This piece closes the narrow rear of a robotic mower's shell, takes the bumps when it reverses (up to 350 N) and guides a charging tongue in; it lives in sun and rain. With x from the drive axle and z from the ground, it hangs under the upper body along a seam that rises from z = 121 at x = 107 to z = 155 at x = 290, on bosses for 4.2 mm screws at (165, ±134, 134), (275, ±96, 150) and (330, ±68, 156), driven from below. At the tail the body is notched round the charging slot, from about y = ±77 at the seam to ±57 at z = 186, for this piece to fill. The shell rides on rubber posts and gives up to 2 mm in a bump. Just ahead turn the drive wheels, 95 mm in radius about z = 95 and reaching out to y = ±165. The tongue is 70 mm wide and 8 mm thick with its underside at z = 166, and meets contacts in a holder that ends at x = 349; a caster sweeps a 58 mm radius about x = 304 up to z = 70, and the whole must stay within x = 420 and 185 mm of the middle.

Sun, rain and knocks on a visible piece point to ASA, moulded with a 3 mm wall. The sides close in toward the tail, so the cavity can draw off to the rear, and the charging slot opens in that same direction without a slide.

The slot is a funnel. Its throat at x = 353 is up to 86 mm wide and 15 mm high, which leaves the tongue at least 6 mm each side, and it flares to about 106 mm at the skin to catch a mower that arrives off line. The throat stops 4 mm short of the contact holder, so a bump doesn't reach it.

Six shelves, about 2.5 mm thick, carry the screws. They run lengthwise back into the wall, so they draw with the core, and only their 4.6 mm holes need pins from above. Shared by six screws, a 350 N bump is under 60 N of shear each. It lands some 75 mm below them, though, and that lever adds about 70 N of pull on each of the two rearmost; their shelves then bend at about 30 MPa, where ASA yields near 45. The bumper's inner face, at about x = 379, clears the caster by 17 mm, and the front edges clear the drive wheels by nearly 6 mm.

CAD program (CadQuery, mm):

```python
"""Tail skirt."""

import math
import cadquery as cq

CLEAR = 4.6
SKIRT_ROWS = [
    [(355, 0, 200), (355, 40, 200), (346, 75, 200), (280, 111, 200), (205, 138, 200), (177, 148, 200), (135, 160, 200), (70, 162, 200)],
    [(375, 0, 143), (375, 39, 143), (361, 81, 145), (279, 122, 125), (203, 147, 106), (179, 154, 85), (135, 165, 84), (70, 166, 84)],
    [(366, 0, 98), (366, 38, 98), (353, 74, 97), (275, 113, 86), (201, 138, 83), (179, 154, 77), (135, 165, 76), (70, 166, 76)],
    [(383, 0, 76), (383, 42, 76), (364, 84, 75), (279, 124, 73), (208, 146, 72), (179, 154, 71), (135, 165, 69), (70, 166, 68)],
    [(383, 0, 15), (383, 42, 15), (364, 84, 15), (279, 124, 15), (208, 146, 15), (179, 154, 15), (135, 165, 15), (70, 166, 15)],
]
SKIRT_ALONG = [0, 3, 5, 3, 0]
SKIRT_ACROSS = [0, 0, 20, 0, 5, 4, 0, 0]
BODY_WALL = 3
SKIRT_EDGE = [(420, 74), (354, 60, 100), (180, 57, 12), (152, 43, 12), (91, 32, 8), (107, 120.5), (160, 135.5, 300), (290, 154.5, 1500), (420, 175)]
CREST = [(81, 158), (56, 186, 4)]  # y, z: the skirt rises round the charging slot
SLOT_THROAT_X, SLOT_THROAT = 353, [(39, 162.5, 4), (43, 169, 6), (42, 177.5, 4)]  # y, z
SLOT_MOUTH_X, SLOT_MOUTH = 373, [(51, 152, 5), (66, 166, 6), (59, 183, 4)]
SKIRT_SCREWS = [(165, 134, 134), (275, 96, 150), (330, 68, 156)]  # x, y, z of the joint
SHELF_T = 2.7


def both(half, flip=1):
    """A whole outline from its half; flip says which coordinate is mirrored."""
    return [*half, *(tuple(-v if k == flip else v for k, v in enumerate(p)) for p in half[::-1] if p[flip])]


def pairs(spots):
    """Each place on the left and on the right."""
    return [(p[0], side * p[1], *p[2:]) for p in spots for side in (-1, 1)]


def oblong(x0, x1, y0, y1):
    return [(x0, y0), (x1, y0), (x1, y1), (x0, y1)]


def slope(degrees):
    return math.tan(math.radians(degrees))


def outline(corners, grow=0.0, on="XY", offset=0.0):
    """A closed wire through corners (u, v) or (u, v, radius), set out all round by grow."""
    if sum(a[0] * b[1] - a[1] * b[0] for a, b in zip(corners, [*corners[1:], corners[0]])) < 0:
        corners = corners[::-1]
    points, runs = [cq.Vector(c[0], c[1], 0) for c in corners], []
    for k, (here, corner) in enumerate(zip(points, corners)):
        come, go = (here - points[k - 1]).normalized(), (points[(k + 1) % len(points)] - here).normalized()
        turn = math.atan2(come.cross(go).z, come.dot(go))
        out = (come + go).normalized().cross(cq.Vector(0, 0, 1))
        tip = here + out * (grow / math.cos(turn / 2))
        if len(corner) < 3 or not corner[2]:
            runs.append([tip])
            continue
        r = max(corner[2] + math.copysign(1, turn) * grow, 0.3)
        back = r * abs(math.tan(turn / 2))
        runs.append([tip - come * back, tip - out * math.copysign(r / math.cos(turn / 2) - r, turn), tip + go * back])
    sketch = cq.Workplane(on).workplane(offset=offset).moveTo(runs[0][0].x, runs[0][0].y)
    for k, run in enumerate(runs):
        if k:
            sketch = sketch.lineTo(run[0].x, run[0].y)
        if len(run) == 3:
            sketch = sketch.threePointArc((run[1].x, run[1].y), (run[2].x, run[2].y))
    return sketch.close()


def ruled_loft(first, last):
    return cq.Workplane(obj=cq.Solid.makeLoft([first.val(), last.val()], True))


def pad(corners, start, end, draft=1.0, grow=0.0, on="XY"):
    """A feature with this outline at start, which narrows by the draft toward end."""
    first = outline(corners, grow, on, start)
    if not draft:
        return first.extrude(end - start)
    return ruled_loft(first, outline(corners, grow - abs(end - start) * slope(draft), on, end))


def blended(points, blends):
    """The line through the points, with a further point on each side of every corner that is blended."""
    out = [points[0]]
    for a, b, c, blend in zip(points, points[1:], points[2:], blends[1:]):
        near = [b + (p - b) * min(blend / (p - b).Length, 0.45) for p in (a, c)]
        out += [near[0], b, near[1]] if blend else [b]
    return [*out, points[-1]]


def spans(blends):
    """The points of a blended line that belong to each panel and each blend."""
    cuts, k = [0], 0
    for blend in blends[1:-1]:
        cuts += [k + 1, k + 3] if blend else []
        k += 3 if blend else 1
    return [slice(a, b + 1) for a, b in zip(cuts, [*cuts[1:], k + 1])]


def ring(row, across):
    """The edges of a section: a curve for each panel and blend, and a line that closes it."""
    return [*(cq.Edge.makeBezier(list(row[s])) for s in spans(across)), cq.Edge.makeLine(row[-1], row[0])]


def band_faces(rows, across):
    """The faces of one band of the skin: straight between two rows, a parabola over three."""
    if len(rows) == 2:
        return [cq.Face.makeRuledSurface(a, b) for a, b in zip(*(ring(row, across) for row in rows))]
    sections = []
    for k in range(9):
        t = k / 8
        row = [a * (1 - t) ** 2 + b * (2 * t * (1 - t)) + c * t**2 for a, b, c in zip(*rows)]
        sections.append(cq.Wire.assembleEdges(ring(row, across)))
    return cq.Solid.makeLoft(sections).Faces()


def skin(rows, along, across, wall=0.0):
    """The solid under a skin of curved panels and blends, or the room that lies wall inside it."""
    across = across[:0:-1] + across
    net = [blended([cq.Vector(*p) for p in both(row[::-1])], across) for row in rows]
    net = list(zip(*(blended(line, along) for line in zip(*net))))

    def inset(i, j):
        here = net[i][j]
        fore = [(net[i + s][j] - here) * s for s in (-1, 1) if 0 <= i + s < len(net)]
        side = [(net[i][j + s] - here) * s for s in (-1, 1) if 0 <= j + s < len(net[i])]
        mean = sum((a.cross(b).normalized() for a in fore for b in side), cq.Vector(0, 0, 0)) * (1 / (len(fore) * len(side)))
        return here + mean * (wall / mean.Length**2)

    moved = [[inset(i, j) for j in range(len(row))] for i, row in enumerate(net)]
    faces, middle = [], len(net[0]) // 2
    for i in (0, -1):  # the two ends stay flat
        square = (net[i][middle] - net[i][0]).cross(net[i][-1] - net[i][0]).normalized()
        end = moved[i] = [p - square * (p - moved[i][middle]).dot(square) for p in moved[i]]
        faces.append(cq.Face.makeFromWires(cq.Wire.assembleEdges(ring(end, across))))
    for strip in spans(along):
        faces += band_faces(moved[strip], across)
    return cq.Workplane(obj=cq.Solid.makeSolid(cq.Shell.makeShell(faces)))


def slot_funnel(grow):
    """The mouth that guides the station's tongue to the charging plates."""
    return ruled_loft(
        outline(both(SLOT_THROAT, 0), grow, "YZ", SLOT_THROAT_X),
        outline(both(SLOT_MOUTH, 0), grow, "YZ", SLOT_MOUTH_X),
    )


def skirt_band():
    """The skirt's extent between its upper and lower edges."""
    band = pad(SKIRT_EDGE, -200, 200, 0, on="XZ")
    return band.union(pad(both(CREST, 0), 335, 420, -0.6, on="YZ"))


def skirt_outside():
    return (
        skin(SKIRT_ROWS, SKIRT_ALONG, SKIRT_ACROSS)
        .cut(slot_funnel(0))
        .cut(pad(both(SLOT_THROAT, 0), SLOT_THROAT_X - 3, SLOT_THROAT_X + 2, 0, -0.1, "YZ"))
    )


def skirt_room():
    room = skin(SKIRT_ROWS, SKIRT_ALONG, SKIRT_ACROSS, BODY_WALL).cut(slot_funnel(2.6))
    for x, y, z in pairs(SKIRT_SCREWS):  # shelves, which run back into the wall
        out = math.copysign(1, y)
        room = room.cut(pad(oblong(y - 7 * out, y + 40 * out, z - SHELF_T + 0.1, z - 0.1), x - 8, x + 100, -0.5, on="YZ"))
    return room


def make_tail_skirt():
    skirt = skirt_outside().intersect(skirt_band()).cut(skirt_room())
    for x, y, z in pairs(SKIRT_SCREWS):
        skirt = skirt.cut(cq.Workplane("XY", origin=(x, y, z - 4)).circle(CLEAR / 2).extrude(6))
    return skirt


result = make_tail_skirt()
```
